Behind the robot's forearm drum, cables enter a turning hollow shaft. We need a guard that covers the shaft's end and holds a fixed guide pipe on its axis. Datum: rear face of the bearing cap, z to the rear.

The cap is 152 mm across, with M4 threads on a 104 mm circle at 90°, 210° and 330°. The shaft is 60 mm outside and 52 mm inside, and its end stands at z = 3. The pipe is ABS, 28 mm outside, and runs from z = 55 forward through the shaft. Its far end, 616 mm on, is guided in a bush. The torch cable slides in it.

A bundle of motor cables, 10 mm thick, lies against the pipe at 0° and goes into the shaft beside it. A cable connector ends at z = 57.

Loads are light: cable friction and knocks. Welding dust is about. Quantity: 400 a year.

Pipe socket, screw bosses and cover can be one moulding, and ABS lets the pipe be glued in with the same plastic on both sides.

The guard is a dish 152 mm across and 22 mm deep with a 2.5 mm wall. Its socket runs from z = 8 to the face, which gives 14 mm of glue length and leaves 5 mm to the turning shaft. The socket's bore tapers from 28.4 to 28.1 mm, so it still takes the 28 mm pipe at its narrow end.

Three bosses stand through to the cap, so the long M4 screws press on solid columns and don't pull the dish in. Socket wall and bosses are at most about as thick as the dish's wall, against sink marks, with 1.3 mm radii at their roots.

A slot beside the pipe, 12 mm wide and 12 mm out from it, passes the motor cables. All of it draws along the axis, so two mould plates are enough.

The model, in OpenSCAD:

```openscad
// Cable guard.

$fn = 180;

GUARD_SCREWS = [for (angle = [90, 210, 330]) 104 / 2 * [cos(angle), sin(angle)]];
GUARD_DEPTH = 22;
GUIDE_PIPE = 28;
BUNDLE_SLOT = 12;
GUARD_WALL = 2.5;
GUARD_ROOT = 1.3;  // the radius at the roots of its socket and bosses
SLOT_CORNER = 5;
EPS = 0.01;

function arc(centre, r, from, to, steps = 24) =
    [for (k = [0:steps]) let (a = from + (to - from) * k / steps) centre + r * [cos(a), sin(a)]];

// The solid bell, inset by wall and lengthened below its rim.
module cable_guard_body(wall = 0, below = 0) {
    top = GUARD_DEPTH - wall;
    foot = 76 - wall;
    r = 12 - wall;
    lean = atan(6 / top);
    level = top - r;
    centre = [foot - level * tan(lean) - r / cos(lean), level];

    rotate_extrude()
        polygon(concat(
            [[0, -below], [foot + below * tan(lean), -below]],
            arc(centre, r, lean, 90),
            [[0, top]]
        ));
}

// A drafted boss hanging from the ceiling, d wide at its buried top, with a filleted root.
module boss(d, end, draft = 1) {
    start = GUARD_DEPTH - 1;
    ceiling = GUARD_DEPTH - GUARD_WALL;
    level = ceiling - GUARD_ROOT;
    root = d / 2 - (start - level) * tan(draft) + GUARD_ROOT / cos(draft);

    rotate_extrude()
        polygon(concat(
            [[0, end], [d / 2 - (start - end) * tan(draft), end]],
            arc([root, level], GUARD_ROOT, 180 - draft, 90),
            [[root, start], [0, start]]
        ));
}

// A drafted through hole, d wide at the rim level.
module bore(d, draft = 1) {
    translate([0, 0, -EPS])
        cylinder(
            h = GUARD_DEPTH + 2 * EPS,
            r1 = d / 2 + EPS * tan(draft),
            r2 = d / 2 - (GUARD_DEPTH + EPS) * tan(draft)
        );
}

module bundle_slot() {
    side = BUNDLE_SLOT / 2 - SLOT_CORNER;
    hull()
        for (x = [SLOT_CORNER, GUIDE_PIPE / 2 + BUNDLE_SLOT - SLOT_CORNER], y = [-side, side])
            translate([x, y, 0])
                bore(2 * SLOT_CORNER);
}

difference() {
    union() {
        difference() {
            cable_guard_body();
            cable_guard_body(GUARD_WALL, EPS);
        }
        for (at = GUARD_SCREWS)
            translate(at)
                boss(9.5, 0);
        boss(GUIDE_PIPE + 5.4, 8);
    }
    for (at = GUARD_SCREWS)
        translate(at)
            bore(5.2);
    bore(GUIDE_PIPE + 0.5, 0.5);
    bundle_slot();
}
```
